- Purpose: tie the two inner upper links of a robot's scissor lift together, so that they swing as one frame and don't lean sideways.
- Links: parallel channels, 241.3 mm apart over their outer faces. Each offers a flat flange 12.7 mm wide, with 4.6 mm square holes at 12.7 mm pitch down its middle.
- Load: the head, 2.1 kg with payload, sits 286 mm further up the links, and their lower pivots are 95 mm down from the beam's middle. A hard stop at 0.9 g pushes it sideways with 18 N.
- An air hose (4 mm) and a lead (2.5 mm) must hang from it, 76 mm from its middle.
- It rides on the lift, so it should be light.
- Indoor use; one a year.

The side load wants to fold the two links into a parallelogram. I count on no sideways stiffness from their lower pivots, 286 + 95 = 381 mm down the links from the head. So its moment is 18 × 0.381 = 6.9 N m, or 3.4 at each end of the beam. A narrow tie with one screw an end would simply pivot.

So I use a wide channel, 63.5 mm across, with two screws at each end 50.8 mm apart. Each then takes 3.4 / 0.0508 = 67 N.

It is laser-cut from 1.3 mm 5052-H32 and bent on the brake. Its 12.7 mm flanges keep the wide web from buckling and twisting. The length is 19 pitches, 241.3 mm, flush with the links' outer faces, and its end holes fall on the flanges' holes.

The web and flanges carry the full grid of 4.6 mm square holes. That saves weight, and a cable tie through a flange hole holds the hose and lead. Diamond notches every five holes mark where to saw.

The model, in CadQuery:

```python
"""Lift beam."""

import cadquery as cq

P = 12.7  # pitch of the hole grid
HOLE = 4.6  # square holes
T = 1.3  # wall and inner bend radius of the channels; the kit's 1.6 would pull the holes beside a bend
FLANGE = 12.7
NOTCH, NOTCH_EVERY = 1.5, 5  # half the diagonal of the diamonds that mark where to saw or break; holes from one to the next
CORNER = 2  # radius at the ends of flanges and strips


def notches(holes):
    """Where a channel's edges and bends are marked."""
    return [(k - holes / 2) * P for k in range(NOTCH_EVERY, holes, NOTCH_EVERY)]


def bent_diamond(plane):
    """A diamond that was cut on a bend's line opens outward, along z from the bend's axis."""
    inner, outer = [
        [(NOTCH, 0), (0, 1.05 * r), (-NOTCH, 0), (0, -1.05 * r)] for r in (T / 2, 2.5 * T)
    ]
    return (
        cq.Workplane(plane)
        .workplane(offset=T / 2)
        .polyline(inner).close()
        .workplane(offset=2 * T)
        .polyline(outer).close()
        .loft(ruled=True)
    )


def channel(wide, holes, rows=1):
    """Kit channel along x: the web's outer face lies on z = 0, and the flanges stand up, with so many rows of holes."""
    width, length, flange = wide * P, holes * P, rows * FLANGE
    inside = (
        cq.Workplane("XY", origin=(0, 0, T))
        .box(length, width - 2 * T, flange - T, centered=(True, True, False))
        .edges("|X and <Z").fillet(T)
    )
    part = (
        cq.Workplane("XY")
        .box(length, width, flange, centered=(True, True, False))
        .edges("|X and <Z").fillet(2 * T)
        .cut(inside)
        .edges("|Y and >Z").fillet(CORNER)
    )
    web_holes = cq.Workplane("XY").rarray(P, P, holes, wide).rect(HOLE, HOLE).extrude(T)
    flange_holes = (
        cq.Workplane("XZ", origin=(0, 0, flange / 2))
        .rarray(P, P, holes, rows)
        .rect(HOLE, HOLE)
        .extrude(width, both=True)
    )
    marks = notches(holes)
    edge_notches = (
        cq.Workplane("XZ")
        .pushPoints([(x, flange) for x in marks])
        .polygon(4, 2 * NOTCH)
        .extrude(width, both=True)
    )
    part = part.cut(web_holes).cut(flange_holes).cut(edge_notches)
    for x in marks:
        for side in (-1, 1):
            bend = cq.Plane((x, side * (width / 2 - 2 * T), 2 * T), (1, 0, 0), (0, side, -1))
            part = part.cut(bent_diamond(bend))
    return part


result = channel(5, 19)  # holes across and along
```
